Background: a shell in front of each shin ties the patient's lower leg to a walking exoskeleton. Two straps per leg close round the calf.

Requirements:
- Each strap passes in front of the shell, in a 2 mm gap under a metal plate. M4 screws join plate and shell at 8 mm either side of the middle, 50 mm above and below a level line on the shell.
- One strap is centred 33 mm above that line, the other 33 mm below.
- They close round the leg on loops of 390 to 490 mm, by sewn tapes 50 mm wide.
- Together they lift 6 kg of leg at each step.
- Straps wear, so clinics will reorder them: one pattern should serve every position.
- 320 a year.

A strap has to be pliable, fill a 2 mm gap and be cheap to replace, so it is a plain strip of 2 mm fabric, cut flat. It is 50 mm wide, like the tapes sewn to it. The load is small: 6 kg is about 60 N over two straps.

The screws hit the upper strap 17 mm above its middle and the lower one 17 mm below. I punch both pairs, four 4.5 mm holes at ±8 and ±17 mm. The same piece then fits above or below, left or right, and the clinic stocks one pattern. Each hole's centre keeps 8 mm of cloth to the edge.

From the shell, one end goes round the calf and carries the loop side. The other comes round outside it, 4 mm further out to leave room for both tapes, and overlaps far enough to serve thin and thick calves.

The part in CadQuery (millimetres):

```python
"""Shin strap. Punched to serve as the upper or the lower one.

Drawn closed round the right leg, x forward and z up. z = 0 is the strap's own middle, 33 mm above or below the shell's level line.
SHIN_STRAP_Z are the heights of the two straps from the knee's axis.
"""

import cadquery as cq

SHIN_X = 80
SHIN_STRAP_Z = (-51, -117)
SHELL_SCREWS = (16, 100)
WEBBING_T = 2
TAPE_T = 1
LAP = WEBBING_T + 2 * TAPE_T  # from the inner end of a strap or belt to the outer, with loop and hook tape between them
WIDTH = 50
CLEAR = {4: 4.5}


def side(out):
    """Ends of the straight stretches, at a distance out from the middle of the webbing."""
    back, front, flank = -54 - out, 82.5 + out, 67.5 + out
    return [
        (back, 2), (back, 7.5),
        (6, flank), (32, flank),
        (front, 17), (front, -17),
        (32, -flank), (4, -flank),
        (back - LAP, -5.5), (back - LAP, 7.5),
        (6, flank + LAP), (28, flank + LAP),
    ]


def trace(profile, points):
    """Straight stretches between pairs of points, joined by tangent bends."""
    for k in range(0, len(points), 2):
        if k:
            profile = profile.tangentArcPoint(points[k], relative=False)
        profile = profile.lineTo(*points[k + 1])
    return profile


outer, inner = side(WEBBING_T / 2), side(-WEBBING_T / 2)[::-1]
profile = trace(cq.Workplane("XY").moveTo(*outer[0]), outer)
profile = trace(profile.lineTo(*inner[0]), inner).close()
strap = profile.extrude(WIDTH / 2, both=True)

# the shell's screws nearest to the strap, for either height
screw_rows = SHELL_SCREWS[1] - (SHIN_STRAP_Z[0] - SHIN_STRAP_Z[1])
holes = (
    cq.Workplane("YZ", origin=(SHIN_X - 1.5, 0, 0))
    .rarray(SHELL_SCREWS[0], screw_rows, 2, 2)
    .circle(CLEAR[4] / 2)
    .extrude(10)
)

result = strap.cut(holes)
```
